Base of a slide-in battery cartridge for an indoor rack UPS. Sizes in mm: x from the centreline, y back from its front face, z up from its underside.
- Four batteries, 151 × 65 × 94 (±1), 2.2 kg each, on 0.4 tape, 65 upright, two deep from y 19.8, two across, 17 apart; keep that channel open.
- Bay 212 wide; must lead itself in.
- M4 screws: x −108.5, z 30.5 and 45.5; x 108.5, z 7 and 61.5.
- M3 threads (x, z): front (−93.5, 7), (59.5, 7), (59.5, 33.5); front and rear (3, 61.5); at y 9, (−63, 24), (−18.5, 24).
- Lid: skirts on the sides at x ±105, z 26, from y 10; underside z 67.8; rear flange y 326.1.
- Four leads leave forward in a 10 × 10 bundle, anchored against pulls.
- Hand pull: 106 N forward.
- 4,000 a year.

One blank of 1.2 mm galvanised steel, punched, tapped and folded, does all this without joints or press tools. Each M3 thread has 1.2 of wall and 1.2 of extruded collar, the height of a nut.

The leads need an opening in front, 139.5 wide and 41 high. Its left part folds back and down to carry the threads at y 9. Its right part folds forward into a hemmed handle 39.5 wide. At 106 N the handle's shelf sees about 80 MPa; the opening's corner is weaker and needs a pull test.

Two floor tabs 10.5 high stop the batteries in front. The rear wall leaves 2.5 behind them, or 0.5 for the largest. Two raised bridges 16.5 wide keep the channel open, and a third, 10 wide, takes a tie round the leads. The sides stop at z 26 for the skirts, and their rear ends turn in by 25° to lead into the bay.

The part in CadQuery (millimetres):

```python
"""Tray."""

import math

import cadquery as cq

T = 1.2
BEND_R = 1
BEND_OUT = BEND_R + T
CORNER_R = 3
DEPTH = 325.5  # takes two batteries that are each 1 over length
HALF_W = 105
NOSE_ANGLE, NOSE_L, NOSE_INSET = 25, 7, 4.5  # sides and skirts turn in round the rear corners, and lead into the bay
FLOOR_HALF_W = 101.5
WALL_H = 65.5
RETURN_HALF_W, RETURN_L = 96, 8  # stiffens the front wall behind the lid's flange, and leads the flange on
SIDE_H = 26
SIDE_START, SIDE_END = 10, DEPTH - 3
WINDOW_LEFT, WINDOW_RIGHT = -86, 53.5
WINDOW_TOP = 41
FLOOR_EDGE = 3
PLATE_LEFT, PLATE_RIGHT = -82.5, -8.5
PLATE_Y, PLATE_BOTTOM = 9, 15.5
HANDLE_LEFT, HANDLE_RIGHT = 10.5, 50
HANDLE_OUT, HANDLE_BOTTOM = 9, 29
HEM_R, HEM_L = BEND_R, 2  # an open hem, so that the zinc doesn't crack, and short enough to pass the punch of the next bend
STOP_X, STOP_W, STOP_H = 53, 35, 10.5
STOP_Y = 19.8  # the face toward the battery
STOP_GAP, STOP_OPENING = 3, 16  # the opening's length
BRIDGE_Y, BRIDGE_L, BRIDGE_W, BRIDGE_H = 55, 28, 10, 5  # the leads are tied down here, so that a pull on the plug spares the tabs
SPACER_FROM_MIDDLE, SPACER_L, SPACER_W = 70, 50, 16.5  # two wide bridges keep the batteries out of the channel
EAR_HOLE_D = 4.5
EAR_HOLE_X = 108.5
EAR_TIP = 112
EAR_R = 2
EAR_MARGIN = 4
LEFT_EAR, LOWER_EAR, UPPER_EAR = (-1, (30.5, 45.5)), (1, (7,)), (1, (WALL_H - EAR_MARGIN,))  # side, heights of the holes
TRAY_EARS = (LEFT_EAR, LOWER_EAR, UPPER_EAR)
THREAD_D = 3
COLLAR_H = 1.2
GUARD_HOLES = ((-93.5, 7), (59.5, 7), (59.5, 33.5))  # for the cable guard of the UPS
CLAMP_HOLES = ((-63, 24), (-18.5, 24))  # for the connector clamp of the UPS
LID_HOLE = (3, 61.5)
BATTERY_L = 151
PACK_MIDDLE = STOP_Y + BATTERY_L  # the batteries lie against their stops
BRIDGES = [(BRIDGE_Y, BRIDGE_L, BRIDGE_W), *[(PACK_MIDDLE + row * SPACER_FROM_MIDDLE, SPACER_L, SPACER_W) for row in (-1, 1)]]


def folded(plane, *middle):
    """Section of the sheet about its middle line, with the bend radius at each (square) corner."""
    section = plane.moveTo(*middle[0])
    for path in (middle, middle[::-1]):  # out along one face of the sheet, back along the other
        points = [cq.Vector(*p) for p in path]
        ahead = [(b - a).normalized() for a, b in zip(points, points[1:])]
        right = [cq.Vector(d.y, -d.x) * (T / 2) for d in ahead]
        start = points[0] + right[0]
        section = section.lineTo(start.x, start.y)
        for corner, before, after, aside in zip(points[1:], ahead, ahead[1:], right):
            radius = BEND_OUT if before.cross(after).z > 0 else BEND_R
            bend = corner - before * (BEND_R + T / 2) + aside
            section = section.lineTo(bend.x, bend.y).tangentArcPoint((before + after) * radius)
        end = points[-1] + right[-1]
        section = section.lineTo(end.x, end.y)
    return section.close()


def span(plane, u0, u1, v0, v1):
    """Rectangle between four edges."""
    return plane.moveTo((u0 + u1) / 2, (v0 + v1) / 2).rect(abs(u1 - u0), abs(v1 - v0))


def wall_at(y):
    """Plane across the cartridge at y, with x and z as its axes."""
    return cq.Workplane("XZ", origin=(0, y, 0))


def profile_at(x):
    """Plane along the cartridge at x, with y and z as its axes."""
    return cq.Workplane("YZ", origin=(x, 0, 0))


def ear_edges(heights):
    return min(heights) - EAR_MARGIN, max(heights) + EAR_MARGIN


def ear_holes(ears):
    return [(side * EAR_HOLE_X, z) for side, heights in ears for z in heights]


def make_tab(width, leg, angle=90, corner=CORNER_R):
    """A tab folded up from a sheet that lies on z = 0; its bend starts at y = 0, and leg is its straight length."""

    def on_bend(radius, turned):
        a = math.radians(turned)
        return radius * math.sin(a), BEND_OUT - radius * math.cos(a)

    a = math.radians(angle)
    across_tip = cq.Vector(0, -math.sin(a), math.cos(a))
    return (
        profile_at(-width / 2)
        .moveTo(0, 0)
        .threePointArc(on_bend(BEND_OUT, angle / 2), on_bend(BEND_OUT, angle))
        .polarLine(leg, angle)
        .polarLine(T, angle + 90)
        .polarLine(leg, angle + 180)
        .threePointArc(on_bend(BEND_R, angle / 2), (0, T))
        .close()
        .extrude(width)
        .edges(cq.selectors.ParallelDirSelector(across_tip))
        .fillet(corner)
    )


m = T / 2

# floor, front wall and sides; the rear wall
tray = folded(
    profile_at(-FLOOR_HALF_W), (m, WALL_H), (m, m), (DEPTH - m, m), (DEPTH - m, WALL_H)
).extrude(2 * FLOOR_HALF_W)
sides = folded(
    wall_at(SIDE_START), (m - HALF_W, SIDE_H), (m - HALF_W, m), (HALF_W - m, m), (HALF_W - m, SIDE_H)
).extrude(SIDE_START - SIDE_END)
tray = tray.union(sides)

# the turned-in rear ends of both side walls
nose = make_tab(SIDE_H - NOSE_INSET, NOSE_L, NOSE_ANGLE, EAR_R).val()
for side in (-1, 1):
    place = cq.Location((side * HALF_W, SIDE_END, (NOSE_INSET + SIDE_H) / 2))
    upright = cq.Location((0, 0, 0), (0, 1, 0), -90 * side)
    tray = tray.union(nose.moved(place * upright))

# full width of the front wall, with its ears
front = span(wall_at(T), -HALF_W, HALF_W, BEND_OUT, WALL_H).extrude(T)
for side, heights in TRAY_EARS:
    front = front.union(span(wall_at(T), side * HALF_W, side * EAR_TIP, *ear_edges(heights)).extrude(T))
front = front.edges("|Y").filter(lambda e: abs(e.Center().x) > EAR_HOLE_X).fillet(EAR_R)
front = front.cut(wall_at(T).pushPoints(ear_holes(TRAY_EARS)).circle(EAR_HOLE_D / 2).extrude(T))
tray = tray.union(front)

# return along the top of the front wall
wall_top = cq.Plane(origin=(0, 0, WALL_H), xDir=(-1, 0, 0), normal=(0, 1, 0))
tray = tray.union(make_tab(2 * RETURN_HALF_W, RETURN_L - BEND_OUT, corner=EAR_R).val().moved(wall_top.location))

# window, open through the bend
tray = tray.cut(span(wall_at(FLOOR_EDGE), WINDOW_LEFT, WINDOW_RIGHT, 0, WINDOW_TOP).extrude(FLOOR_EDGE))

# connector plate, folded back out of the window
shelf = WINDOW_TOP - BEND_R - m
plate = (
    folded(profile_at(PLATE_LEFT), (m, WINDOW_TOP + T), (m, shelf), (PLATE_Y + m, shelf), (PLATE_Y + m, PLATE_BOTTOM))
    .extrude(PLATE_RIGHT - PLATE_LEFT)
    .edges("|Y and <Z")
    .fillet(CORNER_R)
)
tray = tray.union(plate)

# handle, folded forward out of the window and hemmed
lip, hem_z = m - HANDLE_OUT, HANDLE_BOTTOM + T + HEM_R
handle = folded(
    profile_at(HANDLE_LEFT), (m, WINDOW_TOP + T), (m, shelf), (lip, shelf), (lip, hem_z)
).extrude(HANDLE_RIGHT - HANDLE_LEFT)
hem_y = lip + m + HEM_R
hem = (
    profile_at(HANDLE_LEFT)
    .moveTo(hem_y - HEM_R - T, hem_z)
    .threePointArc((hem_y, hem_z - HEM_R - T), (hem_y + HEM_R + T, hem_z))
    .line(0, HEM_L)
    .line(-T, 0)
    .line(0, -HEM_L)
    .threePointArc((hem_y, hem_z - HEM_R), (hem_y - HEM_R, hem_z))
    .close()
    .extrude(HANDLE_RIGHT - HANDLE_LEFT)
)
tray = tray.union(handle).union(hem)

# battery stops, folded up out of the floor
roots = [(x, STOP_Y - BEND_OUT) for x in (-STOP_X, STOP_X)]
tray = tray.cut(
    cq.Workplane().pushPoints(roots).box(STOP_W + 2 * STOP_GAP, STOP_OPENING, T, centered=(True, False, False))
)
for x, y in roots:
    tray = tray.union(make_tab(STOP_W, STOP_H - BEND_OUT).translate((x, y, 0)))

# bridges along the channel: one for the tie that holds the leads, two between the batteries
for middle, length, width in BRIDGES:
    tray = tray.cut(cq.Workplane(origin=(0, middle, T / 2)).box(width, length, T))
    half = length / 2
    under = [(middle + y, z) for y, z in ((-half, 0), (BRIDGE_H - half, BRIDGE_H), (half - BRIDGE_H, BRIDGE_H), (half, 0))]
    over = [(y, z + T) for y, z in under[::-1]]
    tray = tray.union(profile_at(-width / 2).polyline(under + over).close().extrude(width))

# tapped collars; the last one in the rear wall
collar_l = T + COLLAR_H
for y, holes in ((0, (*GUARD_HOLES, LID_HOLE)), (PLATE_Y, CLAMP_HOLES), (DEPTH - collar_l, (LID_HOLE,))):
    tray = tray.union(wall_at(y).pushPoints(holes).circle((THREAD_D + T) / 2).extrude(-collar_l))
    tray = tray.cut(wall_at(y).pushPoints(holes).circle(THREAD_D / 2).extrude(-collar_l))

result = tray
```
